Between the rear housing of a motor and its encoder cover, a seal has to keep out water jets to IP55. Both faces are flat and square, with each corner cut back 15 × 15 mm at a 7 mm inner radius. The cover's face is 80 mm across. The housing is drafted, so its face is 78.9 mm across, and its edge lies 0.55 mm inside the cover's all round. A round pilot on the housing, 69 mm across and 2.5 mm high, passes through the joint.

Four M3 screws clamp it, at (19.5, 34.5) from the axis and its quarter turns. The housing also has 7.5 mm counterbores at (−19.5, 34.5) and its quarter turns, which the seal should cover. The cover's rim narrows to 2.5 mm along each side. The gap when clamped is 0.8 mm, and 20,000 are needed a year.

The joint is flat and the gap even, so a sheet gasket does the work of a moulded seal without a mould. It is cut from 1 mm NBR on a steel-rule die. Clamped to 0.8 mm, it is squeezed by 20%.

The outline follows the cover 0.1 mm inside its edge. It stands 0.45 mm out past the housing's smaller face, so that face stays covered even when the sheet shifts by its 0.2 mm of play on the pilot. The bore is 69.4 mm, which drops over the 69 mm pilot and is located by it. At the corner cuts this leaves a band about 3.5 mm wide, of which 3 mm lies on the housing.

Only the four screws get holes, 3.4 mm each. The sheet runs on unbroken over the counterbores and covers them. Outside each one the housing's face is only 1.2 mm wide, and there the seal is at its narrowest.

CAD program (CadQuery, mm):

```python
"""Cover gasket."""

import math
import cadquery as cq

SIDE = 80
HALF = SIDE / 2
RELIEF, RELIEF_R = 15, 7  # corner reliefs, for a key on the mounting bolts
EDGE_R = 2
SEAL_T = 1
EAR = (19.5, 34.5)  # a screw's place beside a corner relief
THREADS = {2: (0.4, 1.6, 2.2), 2.5: (0.45, 2.05, 2.7), 3: (0.5, 2.5, 3.4), 4: (0.7, 3.3, 4.5)}
COVER_PILOT_D = 69
COVER_PLAY = 0.4
GASKET_INSET = 0.1


def turned_by(point, angle):
    c, s = math.cos(math.radians(angle)), math.sin(math.radians(angle))
    return (point[0] * c - point[1] * s, point[0] * s + point[1] * c)


QUARTERS = range(0, 360, 90)
COVER_SCREWS = [turned_by(EAR, a) for a in QUARTERS]


def body(height, inset=0):
    """The square with its four corner reliefs."""
    out, step = HALF - inset, HALF - RELIEF - inset
    return (
        cq.Workplane("XY")
        .box(2 * out, 2 * step, height, centered=(True, True, False))
        .union(cq.Workplane("XY").box(2 * step, 2 * out, height, centered=(True, True, False)))
        .edges("|Z").edges("not(<X or >X or <Y or >Y)").fillet(RELIEF_R + inset)
        .edges("|Z and (<X or >X or <Y or >Y)").fillet(EDGE_R - inset)
    )


gasket = (
    body(SEAL_T, GASKET_INSET)
    .faces(">Z").workplane(origin=(0, 0, 0))
    .hole(COVER_PILOT_D + COVER_PLAY)
    .faces(">Z").workplane(origin=(0, 0, 0))
    .pushPoints(COVER_SCREWS)
    .hole(THREADS[3][2])
)

result = gasket
```
